Two flat aluminium plates, 285 × 400 mm with 6 mm corners, form the air chamber of a vacuum gripper, and the joint between them has to be airtight. Origin at the centre, x along the short side.

The lower plate has open channels, 14 mm wide, along y at x ±24, ±72 and ±120, ending at y ±183, with one across the middle. Air leaves through a 20 mm hole in the upper plate at the centre. A vacuum switch senses at (−120, 110). Ten M6 screws pass at (±96, ±165), (±96, ±66) and (0, ±165). Each has a spacer, 12 mm across and 1 mm thick, that sets the gap. The vacuum is 0.6 bar. The plates are milled but not ground, and get opened for cleaning. 200 a year.

Milled plates held by only ten screws need a soft seal that follows small errors and can be used again after cleaning. Closed-cell EPDM foam does this and lets no air through its own body. A full sheet is simpler to cut and lay than a cord round every channel, and it also covers them from above.

It is 1.5 mm thick. The spacers hold the plates 1 mm apart, so it is squeezed by a third, however hard the screws are tightened.

The outline matches the plates. The screw holes are 13 mm, to clear the 12 mm spacers. They lie midway between channels, which leaves 24 − 7 − 6.5 = 10.5 mm of foam to seal each side. The central hole is 22 mm, so its edge cannot hang into the 20 mm suction hole. An 8 mm hole serves the switch.

CAD program (FreeCAD, mm):

```python
"""Gasket."""

import FreeCAD as App
import Part
from FreeCAD import Vector


def corners(x, y, centre=(0, 0)):
    return [(centre[0] + a * x, centre[1] + b * y) for a, b in ((1, 1), (-1, 1), (-1, -1), (1, -1))]


def drill(shape, points, diameter, depth):
    return shape.cut([Part.makeCylinder(diameter / 2, depth, Vector(x, y, -depth)) for x, y in points])


GRIPPER = (285, 400)
GASKET_T = 1.5  # closed-cell EPDM, squeezed by a third, to the thickness of the spacers round the screws
CUP_X = [48 * (k - 2.5) for k in range(6)]
SUCTION_D = 20
GRIPPER_SCREWS = corners(96, 165) + corners(96, 66) + [(0, 165), (0, -165)]
SWITCH_AT = (CUP_X[0], 110)

gasket = Part.makeBox(*GRIPPER, GASKET_T, Vector(-GRIPPER[0] / 2, -GRIPPER[1] / 2, -GASKET_T))
gasket = gasket.makeFillet(6, [e for e in gasket.Edges if e.BoundBox.ZLength > GASKET_T / 2])
gasket = drill(gasket, [(0, 0)], SUCTION_D + 2, GASKET_T)
gasket = drill(gasket, [SWITCH_AT], 8, GASKET_T)
gasket = drill(gasket, GRIPPER_SCREWS, 13, GASKET_T)

result = gasket
Part.show(result)
```
